- The post a satellite dish is clamped to, on the output shaft of a roof-mounted motor.
- Datum: the underside of the gearbox's ring round the shaft, on the shaft's axis.
- Shaft: 19.98 mm, ends 25 mm below the datum, with a 10.02 mm cross hole 14.5 mm below it. At mid swing the hole lies square to the plane in which the shaft leans.
- Dish clamp: fits 55 mm round, needs 150 mm straight. That length must hang plumb when the shaft leans 40 degrees.
- A loosened dish must not drop off.
- Loads: 330 N of wind and 120 N of weight at the clamp, 150 mm past the bend; 50 N m about the shaft, without slip.
- Swing is read against a scale on the gearbox: marks on the same ring, 63 to 71 mm across, with zero on the side away from the bend.
- 30,000 a year, outdoors for ten years.

Shaft and dish post meet at 40 degrees, so the part is a bent hollow post with a shaft socket in its neck. Cast in A356 it is one piece; a bent steel tube would need a socket welded in. Gravity casting over a sand core makes the hollow bend, a steel core shapes the neck, and powder coat protects it.

The post is 55 mm across with a nominal 3.2 mm wall. It runs 208 mm past the bend's corner, which leaves 168 mm straight for the clamp. The end flares to 67 mm to catch a loosened dish.

The 20.03 mm socket is slit into two jaws. A 10 mm shoulder screw through both bosses and the shaft draws them shut. Tightened to 25 N m, it pulls 14 kN. With friction of 0.15 I estimate that this holds 53 N m if the jaws bear all round the shaft, but only 0.15 x 14 kN x 20 mm = 42 N m if the socket, 0.05 mm wider than the shaft, bears on a line along each jaw. So the joint as drawn may fall 8 N m short of 50 N m without slip, and turn about 0.2 degrees before the screw's fitted shoulder carries the load. Before it is made, the assembly drawing must call for retaining compound in the socket: at a cautious 5 MPa over 1,000 mm2 that holds another 50 N m. A small pointer at the collar reads the scale.

CAD program (CadQuery, mm):

```python
"""Tube. z runs up the shaft's axis, and z = 0 lies 32 mm above the brief's datum; the tube bends toward -x."""

import math
import cadquery as cq


def sin(a):
    return math.sin(math.radians(a))


def cos(a):
    return math.cos(math.radians(a))


def tan(a):
    return math.tan(math.radians(a))


def polar(r, a, centre=(0, 0)):
    return (centre[0] + r * cos(a), centre[1] + r * sin(a))


DRAFT = 1.5
TUBE_D = 55  # seat for a 55 mm dish clamp, 168 long
TUBE_WALL = 3.2
TUBE_BEND = 40  # the tube hangs plumb at 40 degrees of elevation
TUBE_TOP, TUBE_KNEE, TUBE_BEND_R, TUBE_L = -33, -60, 70, 208
TUBE_COLLAR_D, TUBE_COLLAR_H, FLARE_D, FLARE_H, FLARE_RIM = 60, 4.5, 67, 14, 4
CROSS_Z, CROSS_SEAT, CROSS_BOSS_D, CROSS_BOSS_FACE = -46.5, 17.5, 22, 28.5
CROSS_HEAD_D = 16
CROSS_SHANK_L = 30
CROSS_BORE, CROSS_BORE_DEEP, CROSS_HOLE = 10.02, CROSS_SHANK_L + 0.5, 8.4  # reamed for the screw's shoulder, drilled for its thread
SOCKET_D, SOCKET_BORE, SOCKET_SLIT = 28, 20.03, 2  # the socket is slit into two jaws, which the cross bolt draws onto the shaft
TUBE_AXIS = cq.Location((0, 0, TUBE_KNEE), (0, 1, 0), TUBE_BEND)


def turned(profile, at=cq.Location()):
    """Revolves a profile of (radius, z) about z."""
    body = cq.Workplane("XZ").polyline(profile).close().revolve(360, (0, 0, 0), (0, 1, 0))
    return cq.Workplane(obj=body.val().moved(at))


def rib(xs, ys, tip, root, r=1.2, draft=DRAFT):
    """A rib or pad between xs and ys at its tip, growing toward the root."""

    def level(grown):
        return (
            cq.Sketch()
            .rect(abs(xs[1] - xs[0]) + 2 * grown, abs(ys[1] - ys[0]) + 2 * grown)
            .vertices()
            .fillet(r + grown)
        )

    return (
        cq.Workplane("XY", origin=(sum(xs) / 2, sum(ys) / 2, tip))
        .placeSketch(level(0), level(abs(tip - root) * tan(draft)).moved(cq.Location((0, 0, root - tip))))
        .loft(ruled=True)
    )


def drilled(at, d, depth, point=118):
    """A hole down the z of its place, ending in the drill's point."""
    return turned([(0, 1), (d / 2, 1), (d / 2, -depth), (0, -depth - d / 2 / tan(point / 2))], at)


def facing(x, y, z, side):
    """A place whose z points along y, to that side."""
    return cq.Location((x, y, z), (1, 0, 0), -90 * side)


def elbow(radius):
    """A round bar along the tube's middle line."""
    tangent = TUBE_BEND_R * tan(TUBE_BEND / 2)
    knee = (0, TUBE_KNEE)
    path = (
        cq.Workplane("XZ")
        .moveTo(0, TUBE_TOP)
        .lineTo(0, TUBE_KNEE + tangent)
        .tangentArcPoint(polar(tangent, -90 - TUBE_BEND, knee), relative=False)
        .lineTo(*polar(TUBE_L, -90 - TUBE_BEND, knee))
    )
    return cq.Workplane("XY", origin=(0, 0, TUBE_TOP)).circle(radius).sweep(path)


def tube_cores():
    # A steel core draws up out of the neck, and a sand core hollows the rest; they meet on the mitre
    mitre = cq.Plane(origin=(0, 0, TUBE_KNEE), xDir=(0, 1, 0), normal=(sin(TUBE_BEND / 2), 0, cos(TUBE_BEND / 2)))
    above = cq.Workplane(mitre).box(600, 600, 600, centered=(True, True, False))
    r, low = TUBE_D / 2 - TUBE_WALL, TUBE_KNEE - 15
    within = elbow(r)

    post = turned([(0, TUBE_TOP), (SOCKET_D / 2, TUBE_TOP), (SOCKET_D / 2 + (TUBE_TOP - low) * tan(2), low), (0, low)])
    web = (
        cq.Sketch()
        .polygon([(-12.5, low), (12.5, low), (11, CROSS_Z + 11.5), (-11, CROSS_Z + 11.5), (-12.5, low)])
        .vertices(">Y")
        .fillet(9)
    )
    neck = (
        turned([(0, TUBE_TOP), (r - 0.3, TUBE_TOP), (r - 2.4, low), (0, low)])
        .intersect(within)
        .intersect(above)
        .cut(post)
        .cut(cq.Workplane("XZ").placeSketch(web).extrude(TUBE_D, both=True))
    )

    socket = (
        turned([(0, TUBE_TOP), (SOCKET_BORE / 2 - 0.8, TUBE_TOP), (SOCKET_BORE / 2 - 2.3, low), (0, low)])
        .union(rib((-SOCKET_D / 2 - 3, SOCKET_D / 2 + 3), (-SOCKET_SLIT / 2, SOCKET_SLIT / 2), low, TUBE_TOP, 0.5, DRAFT))
        .intersect(above)
    )

    flare = turned(
        [
            (0, FLARE_H - TUBE_L),
            (r - 0.3, FLARE_H - TUBE_L),
            (FLARE_D / 2 - TUBE_WALL, FLARE_RIM - 1 - TUBE_L),
            (FLARE_D / 2 - TUBE_WALL, -TUBE_L),
            (0, -TUBE_L),
        ],
        TUBE_AXIS,
    )
    long = within.union(flare).cut(above)
    return neck, socket, long


def tube_skin():
    r = TUBE_D / 2
    skin = elbow(r).union(
        turned(
            [
                (0, TUBE_TOP),
                (TUBE_COLLAR_D / 2 - 0.8, TUBE_TOP),
                (TUBE_COLLAR_D / 2, TUBE_TOP - 0.8),
                (TUBE_COLLAR_D / 2, TUBE_TOP - TUBE_COLLAR_H + 2),
                (r - 0.5, TUBE_TOP - TUBE_COLLAR_H),
                (0, TUBE_TOP - TUBE_COLLAR_H),
            ]
        )
    )
    # The flare keeps a loosened dish from sliding off
    skin = skin.union(
        turned(
            [
                (0, FLARE_H - TUBE_L),
                (r - 0.3, FLARE_H - TUBE_L),
                (FLARE_D / 2, FLARE_RIM - TUBE_L),
                (FLARE_D / 2, 1 - TUBE_L),
                (FLARE_D / 2 - 1, -TUBE_L),
                (0, -TUBE_L),
            ],
            TUBE_AXIS,
        )
    )
    for side in (-1, 1):
        skin = skin.union(
            turned(
                [(0, 0), (CROSS_BOSS_D / 2 - 0.8, 0), (CROSS_BOSS_D / 2, -0.8), (CROSS_BOSS_D / 2 + 0.5, -5), (0, -5)],
                facing(0, side * CROSS_BOSS_FACE, CROSS_Z, side),
            )
        )
    # Centre line down the tube and pointer for the angle scale
    line = (
        cq.Workplane(cq.Plane(TUBE_AXIS))
        .workplane(offset=FLARE_H + 2 - TUBE_L)
        .polyline([(-r - 0.5, 0), (-r + 0.5, -1), (-r + 0.5, 1)])
        .close()
        .extrude(TUBE_L - FLARE_H - 30)
    )
    pointer = (
        cq.Workplane("XY", origin=(0, 0, TUBE_TOP - 2.4))
        .polyline([(TUBE_COLLAR_D / 2 + 1.5, 0), (r, 3), (r, -3)])
        .close()
        .extrude(1.5)
    )
    return skin.union(line).union(pointer)


def tube_casting():
    """The tube as it leaves the die."""
    deep, head = CROSS_BOSS_FACE + 1 - CROSS_SEAT, CROSS_HEAD_D / 2 + 0.3
    tube = tube_skin()
    for core in tube_cores():
        tube = tube.cut(core)
    tube = tube.cut(turned([(0, 0), (head, 0), (head + deep * tan(2), deep), (0, deep)], facing(0, CROSS_SEAT, CROSS_Z, 1)))
    nut = (
        cq.Workplane("XZ", origin=(0, -CROSS_SEAT, CROSS_Z))
        .polygon(6, 2 * 6.6 / cos(30))
        .workplane(offset=deep)
        .polygon(6, 2 * (6.6 + deep * tan(2)) / cos(30))
        .loft(ruled=True)
    )
    return tube.cut(nut)


r = SOCKET_BORE / 2
tube = (
    tube_casting()
    .cut(turned([(0, TUBE_TOP), (r + 0.8, TUBE_TOP), (r, TUBE_TOP - 0.8), (r, TUBE_KNEE - 5), (0, TUBE_KNEE - 5)]))
    .cut(cq.Workplane("XZ", origin=(0, 0, CROSS_Z)).circle(CROSS_HOLE / 2).extrude(TUBE_D / 2, both=True))
    .cut(drilled(facing(0, CROSS_SEAT, CROSS_Z, 1), CROSS_BORE, CROSS_BORE_DEEP))
)

result = tube
```
